- Seats the two shoulder servos of a small robot arm, which turn on one level axis above y.
- Datum: the turntable's upright axis, on the flat disc under this part.
- Servos, lying on their sides: cases 20 mm high, x = −10.1 to 30.3. Near case y = −39 to −2.3, ears −31.5 to −29. Far case y = 18 to 54.7, ears 25.5 to 28. Ears are 2.5 mm thick, 54.5 mm long.
- Plates above clamp them with M3 bolts at x = −13.9 and 34.1, y = −22 and 35.
- The far servo's horn, 25 mm across, and an arm plate turn between y = 5 and 15. The plate is 20 mm wide, 4 mm thick (y = 5 to 9), with a heel sweeping 12.9 mm; its bolts' ends reach y = 1.5. It swings from level forward, over the top, to level back, and must clear the disc by 1 mm.
- The near horn turns beyond y = −42.
- Each servo stalls at 0.54 N m. One a year.

The two servos drive one arm, so their axes must line up. I seat both in a single piece of routed plywood and cut every seat from the top in one set-up: a channel 40.6 mm wide for the cases, and a 2.7 mm slot for each pair of ears, all 1.5 mm deep.

With 6 mm plywood the axis lies 6 − 1.5 + 10 = 14.5 mm above the disc, and the heel clears by 1.6 mm. At 4 mm it would be 12.5 mm, and the heel would strike.

The far horn and heel reach below the riser's top, so they turn in a notch from y = −3 to 17, open to the rear. A bridge 23.6 mm wide joins the two halves in front. With the arm level forward, the plate's lower edge is 1.5 mm below the riser's top; a groove 8 mm wide and 3.5 mm deep across the bridge gives it 2 mm of air. At stall, a case tips about one end and pulls on the clamp bolt beyond the other, 44.2 mm away, with about 540 / 44.2 = 12 N.

CAD program (CadQuery, mm):

```python
"""Riser."""

import cadquery as cq

PLY = 4
M3_HOLE = 3.2
FIT = 0.2  # of a seat or pilot in plywood
SERVO_L = 40.4
SERVO_UP = 10
SERVO_NOSE = 10.1  # from the axis to the nearer end
SERVO_MID = SERVO_NOSE - SERVO_L / 2
EAR_T = 2.5
HORN_FACE = 19
WINDOW_R = 1.6
SEAT_DEPTH = 1.5  # a servo on its side lies in a channel for its case, crossed by a slot for its ears
SEAT_W, SEAT_SLOT = SERVO_L + FIT, EAR_T + FIT
RUN_OUT = 3  # of a channel or slot beyond the edge
RISER_T = 6
NEAR_Y, PLATE_PITCH = -52, 57  # the near plate's face, and the step to the far one
FAR_Y = NEAR_Y + PLATE_PITCH
SHOULDER_SERVO_Y = [y + PLY + HORN_FACE for y in (NEAR_Y, FAR_Y)]
CLAMP_PITCH, CLAMP_OFFSET = 48, 7  # a bolt at each end of a case, behind the ears
RISER_W, RISER_NEAR, RISER_FAR = 59, SHOULDER_SERVO_Y[0] - SERVO_UP, 50  # one riser seats both shoulder servos, so that their axes are in line
RISER_NOTCH, RISER_BRIDGE = (-3, 17), 16  # the far plate's heel and horn turn in a notch, open to the rear
RISER_GROOVE = (8, 3.5)  # width and depth: lets the far plate lie level over the bridge
CLAMP_BOLTS = [(-SERVO_MID + i * CLAMP_PITCH / 2, y + CLAMP_OFFSET) for y in SHOULDER_SERVO_Y for i in (-1, 1)]
RISER_POCKETS = [(-SERVO_MID, (RISER_NEAR + RISER_FAR) / 2, SEAT_W, RISER_FAR - RISER_NEAR + 2 * RUN_OUT, SEAT_DEPTH),
                 *((-SERVO_MID, y - EAR_T / 2, RISER_W + 2 * RUN_OUT, SEAT_SLOT, SEAT_DEPTH) for y in SHOULDER_SERVO_Y),
                 ((RISER_BRIDGE + RISER_W / 2 - SERVO_MID) / 2, FAR_Y + PLY / 2, RISER_W / 2 - SERVO_MID - RISER_BRIDGE + 2 * RUN_OUT, *RISER_GROOVE)]


def pocket(x, y, length, width, depth):
    return cq.Workplane("XY", origin=(x, y, RISER_T)).rect(length, width).extrude(-depth)


notch = (
    cq.Workplane("XY")
    .box(RISER_W, RISER_NOTCH[1] - RISER_NOTCH[0], RISER_T, centered=False)
    .translate((RISER_BRIDGE - RISER_W, RISER_NOTCH[0], 0))
)

riser = (
    cq.Workplane("XY", origin=(-SERVO_MID, RISER_NEAR, 0))
    .box(RISER_W, RISER_FAR - RISER_NEAR, RISER_T, centered=(True, False, False))
    .cut(notch)
    .edges("|Z")
    .fillet(WINDOW_R)
    .faces(">Z")
    .workplane(origin=(0, 0, 0))
    .pushPoints(CLAMP_BOLTS)
    .hole(M3_HOLE)
)
for size in RISER_POCKETS:
    riser = riser.cut(pocket(*size))

result = riser
```
